We need 200 shelves a year to bridge a robot's battery and carry its electronics. Take the floor plate's top and the robot's centre as datum, y rearward. The battery, 136 mm wide and 200 mm long, comes up to 66 mm through an opening in the floor, whose edges should locate it with 0.75 mm of play on each side. A 6 mm foam pad on it should be squeezed to about 4.5 mm. A jolt can throw the pack up with 130 N.

On top go a computer of 0.8 kg with M4 screws at x ±67, y −14 and −84, and a circuit board on pressed-in standoffs (4.2 mm holes) at x 0 and ±68, y 10 and 94. The computer needs pressed-in nuts, 5.4 mm holes. M5 threads wait in the floor at (±40, ±115). Side walls leave 156 mm of width, and other units begin 126 mm behind the centre and 130 mm ahead of it. It stays dry and indoors.

The shelf becomes a hat: a flat top, two legs just beyond the battery's ends, and feet turned outward to the floor's threads. It is laser-cut from 2 mm S235 and folded, feet first. The three rearmost standoff holes are then drilled and reamed to size. Nuts and standoffs are pressed in next, and it is powder coated last, with their threads plugged: a coat of 0.07 mm would narrow the nuts' holes to 5.26 mm, too tight for their shanks.

The underside of the top lies 70.5 mm above the floor, which squeezes the pad to 4.5 mm and keeps the pack from rattling. The legs' inner faces stand 101.5 mm from the centre, 1.5 mm off the battery when it is centred. Half a millimetre would be too close: the pack can slide 0.75 mm, and would strike a leg before the opening's edge stops it. At 1.5 mm the edge stops it with 0.75 mm to spare. The feet end at 124 mm, short of the unit behind. A width of 148 mm covers the outer standoffs and leaves 4 mm to each side wall.

If the pack jumps with 130 N at mid-span, the top sees 130 × 205 / 4 = 6.7 N m. On 148 × 2 mm that is 68 MPa, so thicker sheet would only add weight. At 2 mm the sheet is too thin for good M4 threads, which is why the holes are sized for clinched nuts and standoffs. The feet have plain 5.5 mm holes.

The three standoff holes at y 94 end 3.4 mm from where the rear bend begins; twice the sheet plus the radius, 6 mm, would keep them round. Folding can pull them oval, so they are cut at 3.5 mm, and drilled and reamed to 4.2 mm after folding.

CAD program (build123d, mm):

```python
"""Battery shelf. Heights are above the ground under the robot: the floor plate's top, the brief's datum, lies at z = 94."""

from build123d import *

HEIGHT = 1462
FLOOR_Z, FLOOR_T = 84, 10
FLOOR_TOP = FLOOR_Z + FLOOR_T
SHEET_T = 2
BATTERY = (136, 200, 76)
PAD_GAP = 4.5
SHELF_W, SHELF_FOOT, SHELF_SCREW = 148, 124, (40, 115)
SHELF_TOP = FLOOR_Z + BATTERY[2] + PAD_GAP + SHEET_T
COMPUTER_Y = -49
COMPUTER_SCREWS = (134, 70)
STANDOFF_HOLE = 4.2
CLINCH_HOLE = 5.4
POWER_BOARD_Y = 52
POWER_BOARD_HOLES = [(x, y) for x in (-68, 0, 68) for y in (-42, 42)]
CLEARANCE = {2.2: 2.5, 2.9: 3.2, 3: 3.4, 4: 4.5, 5: 5.5, 6: 6.6, 8: 9}
SUB = Mode.SUBTRACT


def grid(pitch, x=0, y=0):
    """The corners of a rectangle about x, y; two points where one pitch is 0."""
    return sorted({(x + i * pitch[0] / 2, y + j * pitch[1] / 2) for i in (-1, 1) for j in (-1, 1)})


SHELF_POINTS = grid((2 * SHELF_SCREW[0], 2 * SHELF_SCREW[1]))
COMPUTER_POINTS = grid(COMPUTER_SCREWS, 0, COMPUTER_Y)
STANDOFF_POINTS = [(x, POWER_BOARD_Y + y) for x, y in POWER_BOARD_HOLES]


def holes(d, points):
    with Locations(*points):
        Cylinder(d / 2, 2 * HEIGHT, mode=SUB)


def wall_along(line, thickness):
    """The section of a sheet whose middle follows the line, which lies in x and y."""
    with BuildSketch() as section:
        trace(line.edges(), thickness)
    return section.sketch


def bent_line(points, radius):
    with BuildLine() as line:
        FilletPolyline(*points, radius=radius)
    return line.wire()


def folded(points, thickness, width, plane=Plane.XZ):
    """A strip bent at each point, with an inside radius of one thickness."""
    extrude(plane * wall_along(bent_line(points, 1.5 * thickness), thickness), width / 2, dir=plane.z_dir, both=True)


SHELF_LEG_Y = BATTERY[1] / 2 + 2.5  # at mid sheet; the floor's opening stops the battery before it reaches a leg
SHELF_LINE = [(side * y, z) for side in (-1, 1) for y, z in
              [(SHELF_FOOT, FLOOR_TOP + SHEET_T / 2), (SHELF_LEG_Y, FLOOR_TOP + SHEET_T / 2), (SHELF_LEG_Y, SHELF_TOP - SHEET_T / 2)][::-side]]

with BuildPart() as shelf:
    folded(SHELF_LINE, SHEET_T, SHELF_W, Plane.YZ)
    holes(CLEARANCE[5], SHELF_POINTS)
    holes(CLINCH_HOLE, COMPUTER_POINTS)
    holes(STANDOFF_HOLE, STANDOFF_POINTS)  # the three rearmost are cut at 3.5, and reamed to this size after folding

result = shelf.part
```
